A forearm prosthesis carries an exchangeable battery pack, flush in its printed shell. This part holds the pack; the wearer works it with one hand.

Datum: the pack's middle on the shell's surface, Z outward, X to the wrist.
- Pack: 71 x 32 mm, from Z -17.6 to +0.4. It swings in about its front edge.
- Front hook on the pack: 12 mm wide, 1.8 mm long, Z -4.2 to -6.2.
- Rear ledge on the pack: faces outward at Z -3.3, from X -34.3 to -32.7, in a channel 11.2 mm wide.
- Two sprung contact pins, 2 mm thick, at X 29, Y +/-6.75; their bodies span Z -21 to -17.
- Foam pad 10 x 16 x 8 mm at X -25, to lift the freed pack 3.5 mm.
- Shell: 2.5 mm wall, about 35 mm radius; an opening up to 90 x 42 mm can be cut.
- Release force 5 to 10 N. Sweat. 400 a year.

Pack, hook, pins and foam all meet here, so one piece should hold them at their places. Printed nylon powder allows that, and it bends well enough for the latch to be part of the wall. It is printed on its side, so that the latch bends along the layers.

The well is 71.6 x 32.6 mm, 0.3 mm clear all round, with 1.4 mm walls. An 87 mm flange, 39.5 mm across, is bonded in a rebate of the shell and stands 0.6 mm proud.

The latch is a 24 mm strip of the rear wall, slit free on both sides. Its tongue laps the ledge by 1 mm. The strip bends over about 14 mm below a stiff head, and 1 mm of pull takes about 6 N at under 1% strain. Behind the head is a floored groove with room for the finger's pull. A slot in the front wall takes the hook. Pockets under the floor hold pins and foam.

CAD program (CadQuery, mm):

```python
"""Battery frame."""

import math
import cadquery as cq

SHELL_ROWS = [  # x, half width, half height, height of the centre
    (-284, 39, 56, 9), (-270, 40.8, 55, 8), (-255, 43.2, 53, 6), (-235, 45.6, 51, 4), (-215, 46.3, 48.3, 1.5), (-190, 45.8, 45.8, 0),
    (-160, 43.4, 43.4, 0), (-130, 39.8, 39.8, 0), (-100, 36.2, 36.2, 0), (-70, 32.1, 32.1, 0), (-46, 28.8, 28.8, 0),
    (-32, 27.6, 27.6, 0), (-16, 26.4, 26.4, 0), (0, 25.4, 25.4, 0)]
GLUE = 0.1  # bond line
BATTERY_X, BATTERY_ANGLE, BATTERY_SLOPE, BATTERY_SKEW = -95, 55.5, 7.4, 3
BATTERY_L, BATTERY_W, BATTERY_H, BATTERY_PROUD = 71, 32, 18, 0.4
BATTERY_FLOOR = BATTERY_PROUD - BATTERY_H
BATTERY_PLAY = 0.3
FRAME_L, FRAME_W, FRAME_PROUD, FRAME_SUNK, FRAME_WALL = 87, 39.5, 0.6, 0.9, 1.4
FRAME_EDGE_Z, FRAME_LEAN = -6, 15  # where the flange is FRAME_W wide, and its sides' slope
WELL_L, WELL_W, WELL_FLOOR = BATTERY_L + 2 * BATTERY_PLAY, BATTERY_W + 2 * BATTERY_PLAY, BATTERY_FLOOR - 0.1
LATCH_W, LATCH_HEAD, LATCH_SLIT = 24, 3.5, 0.6
LATCH_TRAVEL, LATCH_PAN = 2, 1  # a floored groove behind the head, wide enough for sintered sizes
TONGUE_W = 10
TONGUE_L = 2.5
TONGUE_Z = -3.2
TOE, TOE_Z = (1.8, 12, 2), -4.2  # hooks under the frame's front wall and holds the pack on its contacts
EJECTOR, EJECTOR_X, EJECTOR_LIFT = (10, 16, 8), -25, 3.5  # foam that lifts the unlatched pack
LAMP_X = 29
POLE_PITCH = 4.5
POLES = [(1.5 - k) * POLE_PITCH for k in range(4)]  # the pack's pads: plus, the cells' middle and the thermistor for the charger, minus
UP, DOWN = (True, True, False), -1


def shell_row(x):
    """Half width, half height and centre height of the shell at x, on a smooth curve through its rows."""
    k = min(max(sum(r[0] <= x for r in SHELL_ROWS) - 1, 0), len(SHELL_ROWS) - 2)
    before, a, b, after = (SHELL_ROWS[min(max(i, 0), len(SHELL_ROWS) - 1)] for i in range(k - 1, k + 3))
    step = b[0] - a[0]
    t = (x - a[0]) / step
    def slope(p, q, r, i):
        rates = [(v[i] - u[i]) / (v[0] - u[0]) for u, v in ((p, q), (q, r)) if u != v]
        return 2 * rates[0] * rates[-1] / (rates[0] + rates[-1]) if rates[0] * rates[-1] > 0 else 0
    return [(1 + 2 * t) * (1 - t) ** 2 * a[i] + t * t * (3 - 2 * t) * b[i]
            + step * t * (1 - t) * ((1 - t) * slope(before, a, b, i) - t * slope(a, b, after, i)) for i in (1, 2, 3)]


def forearm(grown=0.0):
    """The forearm's outer body, grown by so much."""
    first, last, sections = SHELL_ROWS[0][0], SHELL_ROWS[-1][0], []
    for x in (first + (last - first) * k / 24 for k in range(25)):
        w, h, z = shell_row(x)
        sections.append(cq.Wire.makeEllipse(
            h + grown + 1e-3, w + grown, cq.Vector(x, 0, z), cq.Vector(1, 0, 0), cq.Vector(0, 0, -1)))
    return cq.Solid.makeLoft(sections)


def radial(x, angle, r):
    """A place r from the forearm's axis, its Z pointing outward."""
    return cq.Location((0, 0, 0), (1, 0, 0), angle) * cq.Location((x, 0, r))


BATTERY = (radial(BATTERY_X, BATTERY_ANGLE, shell_row(BATTERY_X)[0])
           * cq.Location((0, 0, 0), (0, 1, 0), BATTERY_SLOPE)
           * cq.Location((0, 0, 0), (0, 0, 1), BATTERY_SKEW))


def battery_face(grown):
    """The forearm's body as the battery's pieces see it."""
    return cq.Workplane(obj=forearm(grown).moved(BATTERY.inverse))


def prism(length, width, corner, z0, z1, x=0):
    """An upright block with rounded corners."""
    return cq.Workplane(origin=(x, 0, z0)).rect(length, width).extrude(z1 - z0).edges("|Z").fillet(corner)


def flange_room():
    """The outline of the battery frame's flange; its long sides lean with the forearm's curve."""
    half = [(FRAME_W / 2 + (z - FRAME_EDGE_Z) * math.tan(math.radians(FRAME_LEAN)), z) for z in (-12, 5)]
    return (cq.Workplane("YZ").polyline(half + [(-y, z) for y, z in half[::-1]]).close()
            .extrude(FRAME_L / 2, both=True)
            .edges("not #Z").fillet(1.4))


def latch_pan():
    """The outline of the pan in which the latch's head moves."""
    reach = LATCH_HEAD + LATCH_TRAVEL + LATCH_PAN
    return prism(reach, LATCH_W + 2 * (LATCH_SLIT + LATCH_PAN), 0.5, -10, 5, -(WELL_L + reach) / 2)


TONGUE_TIP = TONGUE_L - WELL_L / 2
EJECTOR_SEAT = BATTERY_FLOOR + EJECTOR_LIFT - EJECTOR[2]


def make_battery_frame():
    rear, wall, slot = -WELL_L / 2, FRAME_WALL, LATCH_W + 2 * LATCH_SLIT
    frame = (
        flange_room().cut(battery_face(-FRAME_SUNK))
        .union(latch_pan().cut(battery_face(-2 - LATCH_PAN)))
        .union(prism(WELL_L + 2 * wall, WELL_W + 2 * wall, 1.6, WELL_FLOOR - wall, 5))
        .union(prism(EJECTOR[0] + 3, EJECTOR[1] + 3, 1.5, EJECTOR_SEAT - wall, WELL_FLOOR, EJECTOR_X))
        .cut(prism(WELL_L, WELL_W, 0.6, WELL_FLOOR, 6))
        .cut(prism(EJECTOR[0] + 0.6, EJECTOR[1] + 0.6, 0.3, EJECTOR_SEAT, 0, EJECTOR_X))
    )

    # The latch is a strip of the rear wall, slit free, with a ribbed head and a tongue over the pack's ledge: 6 N draws it back.
    groove = (cq.Workplane(origin=(rear - (LATCH_HEAD + LATCH_TRAVEL + wall) / 2, 0, 0))
              .box(LATCH_HEAD + LATCH_TRAVEL - wall, slot, 14))
    gap = cq.Workplane(origin=(rear - wall - LATCH_TRAVEL / 2, 0, 0)).box(LATCH_TRAVEL, slot, 14)
    slits = (cq.Workplane(origin=(rear - wall / 2, 0, WELL_FLOOR))
             .rarray(1, LATCH_W + LATCH_SLIT, 1, 2).rect(wall + 1, LATCH_SLIT).extrude(30))
    frame = frame.cut(groove.cut(battery_face(-2))).cut(gap).cut(slits)

    head = cq.Workplane(origin=(rear - LATCH_HEAD / 2, 0, 0)).box(LATCH_HEAD, LATCH_W, 10)
    tongue = (  # the tongue's top is its lead-in
        cq.Workplane("XZ")
        .polyline([(rear, TONGUE_Z), (TONGUE_TIP, TONGUE_Z), (TONGUE_TIP, TONGUE_Z + 0.5), (rear, TONGUE_Z + 4)])
        .close().extrude(TONGUE_W / 2, both=True)
    )
    frame = frame.union(head.cut(battery_face(-1.4))).union(tongue).intersect(battery_face(FRAME_PROUD))

    ribs = (cq.Workplane(origin=(rear - LATCH_HEAD / 2, 0, -5))
            .rarray(1.4, 1, 2, 1).rect(0.6, LATCH_W - 2).extrude(10))
    frame = frame.cut(ribs.cut(battery_face(FRAME_PROUD - 0.5)))

    # the toe's slot
    toe_slot = cq.Workplane(origin=(-rear, 0, TOE_Z + 0.1)).rect(4 * wall, TOE[1] + 1).extrude(-(TOE[2] + 1))
    # seats of the two spring contacts
    lamp = cq.Workplane(origin=(LAMP_X, 0, WELL_FLOOR))
    seats = lamp.rect(5, 2 * POLES[0] + 5).extrude(-3.2)
    bores = lamp.rarray(1, 2 * POLES[0], 1, 2).circle(1 + GLUE).extrude(4, both=True)
    return frame.cut(toe_slot).union(seats).cut(bores)


result = make_battery_frame()
```
